Where a drone's arm folds, its power leads run through a corrugated conduit. This part holds the conduit in the fixed half of the hinge, so that folding makes it slide at the other end only.

- It sits in a smooth aluminium bore of 29 mm, 40 mm or more deep.
- The conduit is 14 mm outside, its centre 4 mm above the bore's.
- On the two rear arms an 8 mm hose also passes, its centre 8.5 mm below the bore's.
- It goes in by hand from the open end and comes out again for service.
- Dust, water, spray chemicals.
- One shape for all four arms: 960 a year.

Friction can do the holding, so this is a plain rubber disc. I make it 30 mm across for the 29 mm bore. The squeeze grips the wall and also closes the holes round conduit and hose, which are therefore cut to the nominal 14 and 8 mm.

Both holes sit where the brief puts them. That leaves 1.5 mm of rubber between them and 2.5 mm below the hose, thin but supported once the disc is in its bore.

It is cut from 6 mm sheet by water jet, with no mould to pay for. A die won't do: its blades push rubber this thick aside, and would dish or tear the 1.5 mm wall, which is only a quarter as wide as it is deep. EPDM stands water and weather. On the front arms the hose's hole stays open; I accept that for the sake of a single part.

The part in FreeCAD (millimetres):

```python
"""Conduit plug, lying flat with the bore's axis along Z; once it is fitted, -X points up."""

import FreeCAD as App
import Part
from FreeCAD import Vector

HINGE_BORE = 29
CONDUIT_D = 14
CONDUIT_Z = 4
CONDUIT_PLUG_T = 6
CONDUIT_PLUG_BITE = 1
HOSE_D = 8
HOSE_Z = -8.5

plug = Part.makeCylinder((HINGE_BORE + CONDUIT_PLUG_BITE) / 2, CONDUIT_PLUG_T)
for z, d in ((CONDUIT_Z, CONDUIT_D), (HOSE_Z, HOSE_D)):
    plug = plug.cut(Part.makeCylinder(d / 2, CONDUIT_PLUG_T, Vector(-z, 0, 0)))

result = plug
Part.show(result)
```
